Between the two planetary stages of a robot joint, one part gathers the first stage's torque and drives the second stage's sun. Datum: the front face of its own bearing; plus is rearward.

- Bearing: 10 × 15 × 3 mm, at 0 to 3 mm; a shoulder may reach 11.5 mm.
- The slower output, 29.5 mm across, turns just ahead of 3.0 mm.
- Second sun: ends in 13 stub teeth, module 0.6, pressure angle 20°, profile shift +0.4 modules, tips at 7.78 mm, from 0 to 5.5 mm.
- Three planet pins with 4.03 mm seats, on a 23.4 mm circle. Their shoulders rest at 5.8 mm, and the planets' load acts at 8.1 mm.
- First sun: 9.4 mm across, turns from 6.1 mm on.
- Fixed teeth surround it at 37.9 mm.
- Peak torque 12.5 N·m at up to 700 rpm, in grease.
- 1,500 a year.

The pins are held at one end only, and that decides the material. Each carries 12.5 / (3 × 0.0117) = 356 N, 2.3 mm behind the plate. In a plate 2.5 mm thick this puts well over 300 MPa on the edges of the pin's seat, so I use 42CrMo4 and not aluminium.

The plate is 32 mm across, which leaves 2.3 mm outside each pin hole. Ahead of it, a hub takes the bearing up to an 11.4 mm shoulder. The shoulder also holds the plate 0.3 mm off the output.

The second sun enters a broached spline through the hub. Over some 5 mm of clean flank, 12.5 N·m presses the teeth with about 150 MPa. The hub's wall outside the spline is 1.1 mm.

A shallow recess, 10.4 mm wide, widens the gap to the first sun's end to 0.6 mm. Three 8 mm holes between the pins take off 3 g. The part is turned, with the pin holes drilled and reamed.

The part in build123d (millimetres):

```python
"""First carrier."""

import math
from collections import namedtuple
from build123d import *

Bearing = namedtuple("Bearing", "bore outside width")
JOURNAL = 0.005  # on the hub's diameter, where the bearing's inner ring is pressed, k5
EDGE = 0.15
CARRIER_BEARING = Bearing(10, 15, 3)  # 6700
SECOND_WASHER_T = 0.5
END_PLAY = 0.2  # of the planets
MODULE = 0.6
PRESSURE_ANGLE = 20
SUN_TEETH = 13
PLANET_TEETH = 26
SHIFT = 0.4  # on the suns; planets and ring have the opposite
PLANETS = 3
PLANET_R = MODULE * (SUN_TEETH + PLANET_TEETH) / 2
SECOND_FACE = 11
WASHER_RECESS = (10.3, 0.4)  # diameter and depth, in each end of a second planet, for its thrust washer; the planet runs in a window of the output
SPLINE = (7.1, 7.8)  # the suns' teeth, cut down to a stub spline
Z_RING_GEAR = 8
PLANET_WINDOW = (17.8, SECOND_FACE + 2 * (SECOND_WASHER_T - WASHER_RECESS[1]) + END_PLAY)
CAGE_BACK_T = 3.4
FIRST_CARRIER_D, FIRST_CARRIER_T = 32, 2.5
FIRST_CARRIER_SHOULDER = (11.4, 0.3)
FIRST_CARRIER_RECESS = (10.4, 0.3)  # clears the first sun's end
FIRST_CARRIER_WINDOWS = (21, 8)  # circle, diameter
FIRST_PIN_SEAT = 4
Z_CAGE_END = Z_RING_GEAR + PLANET_WINDOW[1] + CAGE_BACK_T
Z_CARRIER_BEARING = Z_CAGE_END - CARRIER_BEARING.width
Z_FIRST_PLATE = Z_CAGE_END + FIRST_CARRIER_SHOULDER[1]
Z_FIRST_STAGE = Z_FIRST_PLATE + FIRST_CARRIER_T
FIRST_CARRIER_L = Z_FIRST_STAGE - Z_CARRIER_BEARING
FIRST_PLATE, FIRST_HUB_L = FIRST_CARRIER_L - FIRST_CARRIER_T, FIRST_CARRIER_L - FIRST_CARRIER_RECESS[1]
FIRST_CARRIER_OUTSIDE = [(CARRIER_BEARING.bore + JOURNAL, 0, 0.2), (CARRIER_BEARING.bore + JOURNAL, CARRIER_BEARING.width), (FIRST_CARRIER_SHOULDER[0], CARRIER_BEARING.width),
                         (FIRST_CARRIER_SHOULDER[0], FIRST_PLATE), (FIRST_CARRIER_D, FIRST_PLATE, EDGE), (FIRST_CARRIER_D, FIRST_CARRIER_L, EDGE)]
FIRST_CARRIER_INSIDE = [(SPLINE[0], 0, EDGE), (SPLINE[0], FIRST_HUB_L, EDGE), (FIRST_CARRIER_RECESS[0], FIRST_HUB_L), (FIRST_CARRIER_RECESS[0], FIRST_CARRIER_L)]


def polar(radius, angle):
    return radius * math.cos(math.radians(angle)), radius * math.sin(math.radians(angle))


def chamfered(corners):
    """The closed run of (diameter, z) through these corners, with their chamfers cut."""
    run = []
    for before, corner, after in zip([corners[-1], *corners], corners, [*corners[1:], corners[0]]):
        size = corner[2] if len(corner) > 2 else 0
        for other in (before, after) if size else ():
            share = size / math.hypot((other[0] - corner[0]) / 2, other[1] - corner[1])
            run.append((corner[0] + (other[0] - corner[0]) * share, corner[1] + (other[1] - corner[1]) * share))
        if not size:
            run.append(corner[:2])
    return run


def section(outside, inside=None):
    """Half the section of a turned piece; outside and inside both run from front to rear."""
    inside = inside or [(0, outside[0][1]), (0, outside[-1][1])]
    with BuildSketch(Plane.XZ) as half:
        with BuildLine():
            Polyline([(d / 2, z) for d, z in chamfered(outside + inside[::-1])], close=True)
        make_face()
    return half.sketch


def flank(teeth, shift, thinning, inner, outer, steps=4):
    """Points (radius, half the tooth's angle) up one involute flank, between two diameters."""
    alpha = math.radians(PRESSURE_ANGLE)
    base, involute = MODULE * teeth / 2 * math.cos(alpha), lambda a: math.tan(a) - a
    half = (math.pi / 2 + 2 * shift * math.tan(alpha) - thinning / MODULE) / teeth + involute(alpha)
    start = max(inner / 2, base)
    radii = [start + (outer / 2 - start) * (k / steps) ** 1.5 for k in range(steps + 1)]
    return [(r, math.degrees(half - involute(math.acos(min(base / r, 1))))) for r in [inner / 2] * (inner / 2 < base) + radii]


def toothed(teeth, shift, thinning, inner, outer):
    """The outline of a spur gear, with a tooth on +x."""
    side, pitch = flank(teeth, shift, thinning, inner, outer), 360 / teeth
    with BuildLine() as tooth:
        for way in (-1, 1):
            points = [polar(r, way * angle) for r, angle in side]
            if len(points) > 5:  # radial below the base circle
                Line(points[:2])
            Spline(points[-5:])
        ThreePointArc([polar(outer / 2, way * side[-1][1]) for way in (-1, 0, 1)])
        ThreePointArc([polar(inner / 2, angle) for angle in (side[0][1], pitch / 2, pitch - side[0][1])])
    with BuildSketch() as outline:
        make_face([place * edge for place in PolarLocations(0, teeth) for edge in tooth.edges()])
    return outline.sketch


SPLINE_SPACES = (SUN_TEETH, SHIFT, 0, *SPLINE)

with BuildPart() as carrier:
    revolve(section(FIRST_CARRIER_OUTSIDE, FIRST_CARRIER_INSIDE), Axis.Z)
    with PolarLocations(FIRST_CARRIER_WINDOWS[0] / 2, PLANETS, 180 / PLANETS):
        Hole(FIRST_CARRIER_WINDOWS[1] / 2)
    extrude(toothed(*SPLINE_SPACES[:3], SPLINE[0] - 0.1, SPLINE[1]), FIRST_CARRIER_L, dir=(0, 0, 1), mode=Mode.SUBTRACT)
    with Locations((0, 0, FIRST_CARRIER_L)), PolarLocations(PLANET_R, PLANETS):
        CounterSinkHole(FIRST_PIN_SEAT / 2, FIRST_PIN_SEAT / 2 + EDGE, counter_sink_angle=90)

result = carrier.part
```
